- Side plate of the swinging mount for a syringe used as a hydraulic cylinder. Two plates and two collars make a mount. Datum: the pivot, an M3 bolt; x runs along the barrel.
- The barrel's axis is at y = 14.
- The collars stand square to x, 2.5 mm thick and 20 mm high, centred on that axis. Their outer faces are 18 mm apart. Each has a tab, 5 mm high and 2.5 mm long, that goes through this plate.
- The barrel pushes with up to 20 N along its axis, so the mount also takes 280 N mm about the pivot.
- Outer faces run against, or lie flat on, neighbouring arm plates; on one mount in four they run against M3 nuts on the pivot.
- Splashes occur. 40,000 a year.

With neighbours against its outer face, the plate must be flat with nothing standing proud. I cut it by laser from 2.5 mm plywood, as thick as the collars' tabs are long.

It is 18 mm wide, so the collars sit at its very ends. Their centres are then 15.5 mm apart, and the 280 N mm becomes a pair of 18 N forces. The notches are 2.5 x 5.2 mm and open at the edges.

The plate ends level with the collars, 24 mm above the pivot. Below, it is rounded at R9 about the 3.2 mm hole, so that end takes the same room at every angle and keeps 7.4 mm of wood round the bolt.

The part in CadQuery (millimetres):

```python
"""Cage side. The origin is the pivot; the barrel runs along x."""

import cadquery as cq

T = 2.5  # basswood model plywood, sanded; set to each batch as measured (2.3 to 2.7), and every slot and stack follows
TAB_PLAY = 0.2  # along a tab
END_PLAY = 0.2  # between plates that turn on each other
JAW_PLAY = 0.2  # all the end play of a jaw, set with a feeler: room for its stack to swell, and little enough for the tips to meet
PIVOT_HOLE = 3.2  # runs on an M3 screw
SMALL_TAB = 5
NUT_H = 2.4
JAW_WASHERS = 2  # under each of the gripper's jaws, on top of one that holds a nut
CAGE_L, COLLAR_H = 18, 20
JAW_Z = T / 2 + (JAW_WASHERS + 1) * T + JAW_PLAY / 2
LINK_Z = JAW_Z + T + END_PLAY
CAGE_OFFSET = LINK_Z + (T + NUT_H) / 2  # pivot to the barrel's axis: it follows from the heights of the gripper's jaws and of the links that move them

height = CAGE_OFFSET + COLLAR_H / 2
side = (
    cq.Workplane("XY")
    .moveTo(CAGE_L / 2, 0)
    .lineTo(CAGE_L / 2, height)
    .lineTo(-CAGE_L / 2, height)
    .lineTo(-CAGE_L / 2, 0)
    .threePointArc((0, -CAGE_L / 2), (CAGE_L / 2, 0))
    .close()
    .extrude(T)
    .faces(">Z")
    .workplane(origin=(0, CAGE_OFFSET, 0))
    .rarray(CAGE_L - T, 1, 2, 1)
    .rect(T, SMALL_TAB + TAB_PLAY)
    .cutThruAll()
    .faces(">Z")
    .workplane(origin=(0, 0, 0))
    .hole(PIVOT_HOLE)
)

result = side
```
